- A robot's leads pass down through the middle of its base gearbox. This part keeps the grease out of their way and turns with the head.
- Datum: top face of the head, measured downward.
- Head: bore 76 H7 from 0 to 11.5, with a flat of 92 diameter round it.
- Gear sleeve round the part, up to about 1,000 rpm: bore 79 from 13 to 65, then 82 to 170.
- Fixed lip seal for a 75 shaft, from 186 to 196. The head is lowered with the part already in it, so the part enters this seal unseen.
- Inside: a plastic liner, 65.5 outside, with a 68 press collar that begins at 14.
- Turns up to 170°/s through ±180°; no load but seal drag.
- 400 needed yearly.

Between the 65.5 mm liner and the 79 mm gear sleeve there is room only for a thin tube. I take C45 tube with a 66 mm bore that needs no machining below the liner's seat, and turn the outside to 75 mm. The wall is 4.5 mm, with 2 mm of air to the spinning sleeve.

The top is a press seat, 0.08 mm over the head's 76 mm bore, under an 88 mm flange that rests on the flat and fixes the height. The bore opens to 68 mm there for the liner's collar.

The lower end reaches 10 mm past the seal. Its last 7 mm taper to 70.5 mm, so the tube spreads the lip as the head comes down instead of folding it. The seal's track and the press seat are ground.

The part in build123d (millimetres):

```python
"""J1 cable tube. z points up, and the top face of the head, the brief's datum, lies at z = 320."""

from collections import namedtuple
from math import acos, cos, degrees, pi, radians, sin, tan
from build123d import *

X, Y, Z = Vector(1, 0, 0), Vector(0, 1, 0), Vector(0, 0, 1)
UNDER = (Align.CENTER, Align.CENTER, Align.MAX)
LEAD_IN = 0.5
O_LEAD, O_LEAD_ANGLE = 2.5, 30  # the cone that an O-ring enters by


def polar(radius, angle, centre=(0, 0)):
    return centre[0] + radius * cos(radians(angle)), centre[1] + radius * sin(radians(angle))


BACKLASH = 0.1
Holes = namedtuple("Holes", "way points d depth thread pitch ream counter tip", defaults=(0, 0, False, None, 180))
Seat = namedtuple("Seat", "way point d depth cored fit o_ring through", defaults=(False, False))
Flat = namedtuple("Flat", "way point size stock cored walled")


def facing(way, origin=(0, 0, 0)):
    return Plane(origin, x_dir=Y if abs(way.X) > 0.9999 else X if abs(way.X) < 0.001 else Z, z_dir=way)


def outline(corners):
    """A sketch through corners (x, y) or (x, y, radius)."""
    area = sum(a[0] * b[1] - b[0] * a[1] for a, b in zip(corners, [*corners[1:], corners[0]]))
    with BuildSketch(mode=Mode.PRIVATE) as sketch:
        Polygon(*[c[:2] for c in (corners if area > 0 else corners[::-1])], align=None)
        for x, y, *radius in corners:
            if radius and radius[0]:
                fillet(sketch.vertices().sort_by_distance((x, y, 0))[0], radius[0])
    return sketch.sketch


def oblong(x0, x1, y0, y1, radius=0):
    return [(x0, y0, radius), (x1, y0, radius), (x1, y1, radius), (x0, y1, radius)]


def spun(profile, place=Location()):
    """The solid that a profile of (radius, height) sweeps about the z of a place."""
    return place * Solid.revolve(Plane.XZ * outline(profile).face(), 360, Axis.Z)


def cutter(cut):
    """The metal that one feature takes away: above its own z = 0 for a flat, below it for a seat or a hole."""
    if isinstance(cut, Flat):
        if isinstance(cut.size, tuple):
            w, h = cut.size
            return Solid.extrude(outline(oblong(-w / 2, w / 2, -h / 2, h / 2, 11)).face(), Z * (cut.stock + 1))
        return Solid.make_cylinder(cut.size / 2, cut.stock + 1)
    r = cut.d / 2
    if isinstance(cut, Seat):
        wide, deep = (O_LEAD * tan(radians(O_LEAD_ANGLE)), O_LEAD) if cut.o_ring else (LEAD_IN, LEAD_IN)
        mouth = [(r + wide, 0), (r, -deep)] if cut.fit else [(r, 0)]
        end = [(r, LEAD_IN - cut.depth), (r + LEAD_IN, -cut.depth)] if cut.through else [(r, -cut.depth)]
        return spun([(0, 0), *mouth, *end, (0, -cut.depth)])
    mouth = [(cut.counter[0] / 2, 0), (cut.counter[0] / 2, -cut.counter[1]), (r, -cut.counter[1])] if cut.counter else [(r, 0)]
    core = r - cut.pitch / 2
    end = [(r, -cut.thread), (core, -cut.thread), (core, -cut.depth)] if 0 < cut.thread < cut.depth else [(r, -cut.depth)]
    return spun([(0, 0), *mouth, *end, (0, -cut.depth - core * tan(radians(90 - cut.tip / 2)))])


def machine(cuts):
    """Cuts faces, seats and holes into the part that is being built."""
    for cut in cuts:
        tool = cutter(cut)
        add([facing(cut.way, p).location * tool for p in (cut.points if isinstance(cut, Holes) else [cut.point])], mode=Mode.SUBTRACT)


BASE_FLOOR = 134
HEAD_TOP = 320
Turned = namedtuple("Turned", "outside inside grooves keyseats keyway teeth cuts centred cones sockets reliefs mouths", defaults=((), (), (), None, None, (), False, (), (), (), ()))
KEYS = {3: (3, 1.8, 1.4), 4: (4, 2.5, 1.8), 5: (5, 3, 2.3), 6: (6, 3.5, 2.8), 8: (7, 4, 3.3), 10: (8, 5, 3.3)}  # DIN 6885: height, depth in the shaft and in the hub; hollow shafts take the size that their wall leaves room for
CENTRE_HOLE = 2.5


def steps(start, *runs):
    """Runs from pairs of (diameter, end)."""
    return [(d, z0, z1) for (d, z1), z0 in zip(runs, [start, *(z for _, z in runs)])]


def bores(turned):
    """The inside runs, gathered into those that hang together."""
    groups = []
    for run in turned.inside:
        if groups and groups[-1][-1][2] == run[1]:
            groups[-1].append(run)
        else:
            groups.append([run])
    return groups


def contour(runs, side=1, ends=(True, True)):
    """The line (radius, z) along runs, with a lead-in on each corner that stands out by 1 mm or more. side: 1 outside, -1 in a bore."""
    line = []
    for k, (d, z0, z1) in enumerate(runs):
        for other, z, way, is_open in ((k - 1, z0, 1, ends[0]), (k + 1, z1, -1, ends[1])):
            rise = side * (d - runs[other][0]) / 2 if 0 <= other < len(runs) else is_open
            corner = [(d / 2 - side * LEAD_IN, z), (d / 2, z + way * LEAD_IN)] if rise >= 1 else [(d / 2, z)]
            line += corner[::way]
    return line


def coned(line, runs, cones):
    """A contour with its cones."""
    for start, end, small in cones:
        low, high = sorted((start, end))
        r = next(d for d, z0, z1 in runs if z0 <= low and high <= z1) / 2
        lost = [k for k, (radius, z) in enumerate(line) if low <= z <= high and abs(radius - r) < LEAD_IN + 0.01]
        line = [*line[:lost[0]], *sorted([(r, start), (small / 2, end)], key=lambda p: p[1]), *line[lost[-1] + 1:]]
    return line


def outer_contour(turned):
    return coned(contour(turned.outside), turned.outside, turned.cones)


def bore_contour(turned, runs):
    return coned(contour(runs, -1, (runs[0][1] == turned.outside[0][1], runs[-1][2] == turned.outside[-1][2])), runs, turned.sockets)


def gap_flank(module, count, backlash=BACKLASH):
    """Root, foot, middle and tip of an involute flank, as (radius, angle from the middle of the gap)."""
    pitch, pressure = module * count / 2, radians(20)
    base, root, tip = pitch * cos(pressure), pitch - 1.25 * module, pitch + 1.1 * module

    def angle(radius):
        roll = acos(min(1, base / radius))
        return degrees((pi / 2 + backlash / module) / count + tan(roll) - roll - tan(pressure) + pressure)

    foot = max(base, root + 0.2 * module)
    return [(root, angle(foot) - degrees(0.12 * module / root)), *[(r, angle(r)) for r in (foot, (foot + tip) / 2, tip)]]


def gap_wire(left, right, crown):
    """A tooth gap from the four points of each flank."""
    edges = [Edge.make_line(left[0], right[0])]
    for flank in (left, right):
        edges += [Edge.make_line(flank[0], flank[1]), Edge.make_three_point_arc(*flank[1:]), Edge.make_line(flank[3], crown)]
    return Wire.combine(edges)[0]


def key_body(key, height):
    """A round-ended key on the floor of its seat, on the +x side of the shaft."""
    floor = Plane((key.d / 2 - KEYS[key.width][1], 0, key.start + key.length / 2), x_dir=Z, z_dir=X)
    with BuildSketch(mode=Mode.PRIVATE) as slot:
        SlotOverall(key.length, key.width)
    return Solid.extrude(floor * slot.face(), X * height)


def keyway_body(key):
    return Solid.make_box(key.d / 2 + KEYS[key.width][2], key.width, key.length, Plane((0, -key.width / 2, key.start)))


def on_axis(line):
    return [(0, line[0][1]), *line, (0, line[-1][1])]


TUBE_MOUTH = BASE_FLOOR - 20
TUBE_TOP, LINER_SEAT = HEAD_TOP + 6, HEAD_TOP - 14
J1_CABLE_TUBE = Turned(steps(TUBE_MOUTH, (75, HEAD_TOP - 11), (76.08, HEAD_TOP), (88, TUBE_TOP)), steps(TUBE_MOUTH, (66, LINER_SEAT - 2), (68, TUBE_TOP)), cones=[(TUBE_MOUTH + 7, TUBE_MOUTH, 70.5)])
turned = J1_CABLE_TUBE

with BuildPart() as part:
    revolve(Plane.XZ * outline(on_axis(outer_contour(turned))), Axis.Z)
    for runs in bores(turned):
        revolve(Plane.XZ * outline(on_axis(bore_contour(turned, runs))), Axis.Z, mode=Mode.SUBTRACT)
    for d, z0, z1 in turned.grooves:
        revolve(Plane.XZ * outline(oblong(d / 2, d / 2 + 4, z0, z1)), Axis.Z, mode=Mode.SUBTRACT)
    for d, z0, z1 in turned.reliefs:
        revolve(Plane.XZ * outline(oblong(0, d / 2, z0, z1)), Axis.Z, mode=Mode.SUBTRACT)
    for radius, end, way in zip(turned.mouths, (1, 2), (1, -1)):
        r, z = turned.inside[0][0] / 2, turned.inside[0][end]
        revolve(Plane.XZ * outline([(0, z - way), (2 * r, z - way), (2 * r, z), (r, z, radius), (r, z + way * r), (0, z + way * r)]), Axis.Z, mode=Mode.SUBTRACT)
    if turned.teeth:
        module, count, start, end = turned.teeth
        flank = gap_flank(module, count)
        left, right = ([(*polar(r, side * a), start) for r, a in flank] for side in (1, -1))
        gap = Solid.extrude(Face(gap_wire(left, right, (flank[3][0] + module, 0, start))), Z * (end - start))
        add([Rot(0, 0, (k + 0.5) * 360 / count) * gap for k in range(count)], mode=Mode.SUBTRACT)
    for key in turned.keyseats:
        add(key_body(key, 6), mode=Mode.SUBTRACT)
    if turned.keyway:
        add(keyway_body(turned.keyway), mode=Mode.SUBTRACT)
    if turned.centred:
        with Locations((0, 0, turned.outside[-1][2])):
            Cone(0, CENTRE_HOLE * tan(radians(30)), CENTRE_HOLE, align=UNDER, mode=Mode.SUBTRACT)
    machine(turned.cuts)

result = part.part
```
